A drive unit's housing rocks ±3° on two level pins, one in front and one behind, so that both wheels stay on the floor. Design the pin.

- It is held in an iron wall 28 mm thick with a Ø20 bore. Measure from the wall's inner face.
- Beyond the wall, a PTFE-lined bush with a Ø20 bore runs from 28.1 to 44.6 mm. The front bush's hole is blind at 47 mm; the rear one is capped further out.
- The pin must go in from the inner side, where 84 mm is free between the two walls. It must come out the same way after years of service.
- An M6 dog-point screw, its dog 4 mm across, reaches the pin from above at 8 mm and must keep it in place.
- Worst load: 7.7 kN across the pin, at the bush.
- No greasing. 600 a year.

The load acts 8.35 mm outside the wall, at the middle of the bush. It bends the Ø20 pin with 7,700 × 8.35 / 785 = 82 MPa, which C45 carries easily. The pin is turned, then hardened and ground, because the PTFE lining wants a hard, smooth partner.

The shank is 46 mm long, so it fills the bush and stops 1 mm short of the blind end. A Ø24 head, 3 mm thick, stops it against the inner face; at 49 mm overall, the pin turns easily into line between the walls. The dog point stands in a groove 4.5 mm wide and Ø17, so the pin can't creep back. The groove lies 8 mm in, well away from the highest bending.

An M8 thread in the head takes a puller screw, since the front pin can't be pushed from its far end.

The part in CadQuery (millimetres):

```python
"""Rocker pin, drawn upright on its head: z = 0 is the wall's inner face, and z runs outward to the bush."""

import cadquery as cq

SLIDE = 0.03
PITCH = {3: 0.5, 4: 0.7, 5: 0.8, 6: 1, 8: 1.25, 10: 1.5}
TUBE_BORE = 84
PIN_D, PIN_END, PIN_HEAD_D, PIN_HEAD, PIN_TAP = 20, 88, 24, 3, 12  # put in from between the walls; PIN_END and PIN_LOCK count from midway between them
PIN_LOCK = 50
PIN_GROOVE_D = 17
PIN_GROOVE_W = 4.5
PIN_L = PIN_END - TUBE_BORE / 2


def tap_drill_depth(d, depth):
    return depth + 3 * PITCH[d]


def tapped(workplane, d, depth):
    """A blind tapped hole, drilled three pitches deeper than its thread."""
    return workplane.cboreHole(d - PITCH[d], d, depth, tap_drill_depth(d, depth))


PIN_FIT, PIN_GROOVE_Z = PIN_D - SLIDE, PIN_LOCK - TUBE_BORE / 2

head = (
    cq.Workplane("XY", origin=(0, 0, -PIN_HEAD))
    .circle(PIN_HEAD_D / 2)
    .extrude(PIN_HEAD)
    .faces("<Z")
    .edges()
    .fillet(2)
)
groove = (
    cq.Workplane("XY", origin=(0, 0, PIN_GROOVE_Z - PIN_GROOVE_W / 2))
    .circle(PIN_D / 2)
    .circle(PIN_GROOVE_D / 2)
    .extrude(PIN_GROOVE_W)
)
pin = (
    cq.Workplane("XY")
    .circle(PIN_FIT / 2)
    .extrude(PIN_L)
    .faces(">Z")
    .edges()
    .chamfer(1)
    .cut(groove)
    .union(head)
)
pin = tapped(pin.faces("<Z").workplane(origin=(0, 0, -PIN_HEAD)), 8, PIN_TAP)  # to draw it out by

result = pin
```
